Floor of a cleaning robot's welded frame. It spans two aluminium side walls 350 mm apart. With a cross-wall at x 158 it closes an IP65 electronics box; a wet gear bay lies ahead.

Datum: x forward, y from the middle, z from the glass. Underside: z 21.

- Box's back: x −108, with a lid rim at z 110; M4 lid screws at x −93, y 0, ±155.
- Bay's front: x 268, up to a shelf at z 114; M12 glands at y ±120, z 96.
- Back, z 80: sockets M16, M10, M16, M22 at y −17, 22, 58, 110; cable strip on M4 screws at y −156, −50.
- Floor, M3: x −7, 87, y ±65; x 10, 70, y −6.
- Floor, M4: x 53, 137, y ±122; x −72, 12, y −122; x −16, 24, −75, −35, y 134; x −16, 28, y 92.

200 yearly.

Every seam in a sealed box can leak, so floor, back, rim and front wall are one sheet with three bends. Round the box, only the side edges and the cross-wall are left to weld.

The sheet is 5052-H32, 3.04 mm thick. It welds well and takes the 3.2 mm inside radius without cracking. The laser cuts outline and openings, and the brake does the rest with no special tool.

The back ends in a rim that turns 24 mm forward, a flat seat for the lid's gasket. The lid's and the strip's screws go into clinch nuts, because the sheet is too thin for a good M4 thread; their 5.4 mm holes are drilled after bending. Between the strip's screws, an 86 × 14 mm slot lets leads pass with their plugs on.

Boards and units are screwed from below through plain clearance holes, which need sealing washers. Two 6 mm holes drain the gear bay.

The model, in FreeCAD:

```python
"""Tub. Floor of the frame, with the rear wall of the electronics box and the front wall of the gear bay."""

import math
import FreeCAD as App
import Part
from FreeCAD import Vector

SHEET = 3.04
SHEET_R = 3.2
CLEAR = {3: 3.4, 4: 4.5, 5: 5.5, 6: 6.6, 8: 9}  # clearance holes
CLINCH_HOLE = {4: 5.4, 5: 6.4}
TRACK_X = 40  # the rollers are symmetric about this x
DRIVE_X = TRACK_X + 186
WALL_IN = 175
FLOOR_Z, BOX_TOP = 21, 110  # underside of the tub; rim of the electronics box
BOX_REAR, BOX_FRONT, TUB_FRONT, RIM_W = -108, 158, 268, 24
LID_SCREWS = [(x, y) for x in (BOX_REAR + 15, BOX_FRONT - 15) for y in (-155, 0, 155)]
SHELF_TOP = 117
NOSE_LEAD = (120, 96)  # y and z where a front sensor's lead enters the tub
BOARD_X = 40
BOARD_HOLES = [(x, y) for x in (-47, 47) for y in (-65, 65)] + [(-30, -6), (30, -6)]
ENTRY_Z = 80  # every lead enters by the box's fixed front or rear wall, so that nothing hangs on the lid
SLOT_W = 14
SLOT_WEB = 20
STRIP_SCREW_YS = {"front": (-128, -68, 68, 128), "rear": (-156, -50)}
BOX_SOCKETS = {"Brush": (-17, 16), "Antenna": (22, 10), "Controls": (58, 16), "Power": (110, 22)}  # y, thread
UNITS = {"Travel driver": ((100, 72, 30), [(95, -122), (95, 122)]), "Vision computer": ((100, 66, 28), [(-30, -122)]),
         "Terminal block": ((56, 40, 38), [(4, 134)]), "Contactor": ((56, 40, 38), [(-55, 134)]), "Radio receiver": ((60, 24, 16), [(6, 92)])}  # size, places on the floor


def rounded(corners, radii):
    """A flat face through the corners, each rounded by its radius."""
    ends, edges = [], []
    for k, (p, r) in enumerate(zip(corners, radii)):
        a, b = (corners[k - 1] - p).normalize(), (corners[(k + 1) % len(corners)] - p).normalize()
        half = a.getAngle(b) / 2
        back = r / math.tan(half)
        middle = p + (a + b).normalize() * (r / math.sin(half) - r) if r else None
        ends.append((p + a * back, middle, p + b * back))
    for k, (start, middle, end) in enumerate(ends):
        if middle is not None:
            edges.append(Part.Arc(start, middle, end).toShape())
        following = ends[(k + 1) % len(ends)][0]
        if (following - end).Length > 1e-6:
            edges.append(Part.LineSegment(end, following).toShape())
    return Part.Face(Part.Wire(edges))


def holes(d, points, along, depth):
    """Holes of diameter d from each point, depth deep along a direction."""
    return [Part.makeCylinder(d / 2, depth, Vector(*p), along) for p in points]


X = Vector(1, 0, 0)
Z = Vector(0, 0, 1)
STRIP_WALLS = {"front": (BOX_FRONT, X), "rear": (BOX_REAR, -X)}  # x of the outer face, and the way out


def unit_screws(piece):
    """Where a unit in the box is screwed to the floor, from its middle."""
    return [(k * (UNITS[piece][0][0] / 2 - 8), 0) for k in (-1, 1)]


def strip_openings(strip):
    """Holes for the nuts of an entry strip, and the slots between them."""
    (x, out), ys = STRIP_WALLS[strip], STRIP_SCREW_YS[strip]
    openings = holes(CLINCH_HOLE[4], [(x, y, ENTRY_Z) for y in ys], -out, SHEET)
    for a, b in zip(ys, ys[1:]):
        y1, y2 = a + SLOT_WEB / 2, b - SLOT_WEB / 2
        z1, z2 = ENTRY_Z - SLOT_W / 2, ENTRY_Z + SLOT_W / 2
        slot = rounded([Vector(x - SHEET, y, z) for y, z in ((y1, z1), (y2, z1), (y2, z2), (y1, z2))], [2] * 4)
        openings.append(slot.extrude(X * (2 * SHEET)))
    return openings


w, under = WALL_IN, SHELF_TOP - SHEET
outer_r = SHEET_R + SHEET

# the bent sheet in section: x, z, radius
section = [
    (TUB_FRONT, under, 0),
    (TUB_FRONT, FLOOR_Z, outer_r),
    (BOX_REAR, FLOOR_Z, outer_r),
    (BOX_REAR, BOX_TOP, outer_r),
    (BOX_REAR + RIM_W, BOX_TOP, 0),
    (BOX_REAR + RIM_W, BOX_TOP - SHEET, 0),
    (BOX_REAR + SHEET, BOX_TOP - SHEET, SHEET_R),
    (BOX_REAR + SHEET, FLOOR_Z + SHEET, SHEET_R),
    (TUB_FRONT - SHEET, FLOOR_Z + SHEET, SHEET_R),
    (TUB_FRONT - SHEET, under, 0),
]
tub = rounded([Vector(x, -w, z) for x, z, _ in section], [r for _, _, r in section]).extrude(Vector(0, 2 * w, 0))

cuts = holes(CLINCH_HOLE[4], [(x, y, BOX_TOP) for x, y in LID_SCREWS if x < 0], -Z, SHEET)
cuts += holes(CLEAR[3], [(BOARD_X + x, y, FLOOR_Z) for x, y in BOARD_HOLES], Z, SHEET)
cuts += holes(CLEAR[4], [(x + dx, y + dy, FLOOR_Z) for piece, (_, places) in UNITS.items() for x, y in places for dx, dy in unit_screws(piece)], Z, SHEET)
cuts += holes(12.2, [(TUB_FRONT, s * NOSE_LEAD[0], NOSE_LEAD[1]) for s in (-1, 1)], -X, SHEET)
for y, d in BOX_SOCKETS.values():
    cuts += holes(d + 0.2, [(BOX_REAR, y, ENTRY_Z)], X, SHEET)
cuts += strip_openings("rear")
cuts += holes(6, [(DRIVE_X, s * (w - 20), FLOOR_Z) for s in (-1, 1)], Z, SHEET)  # drains of the gear bay

result = tub.cut(cuts)
Part.show(result)
```
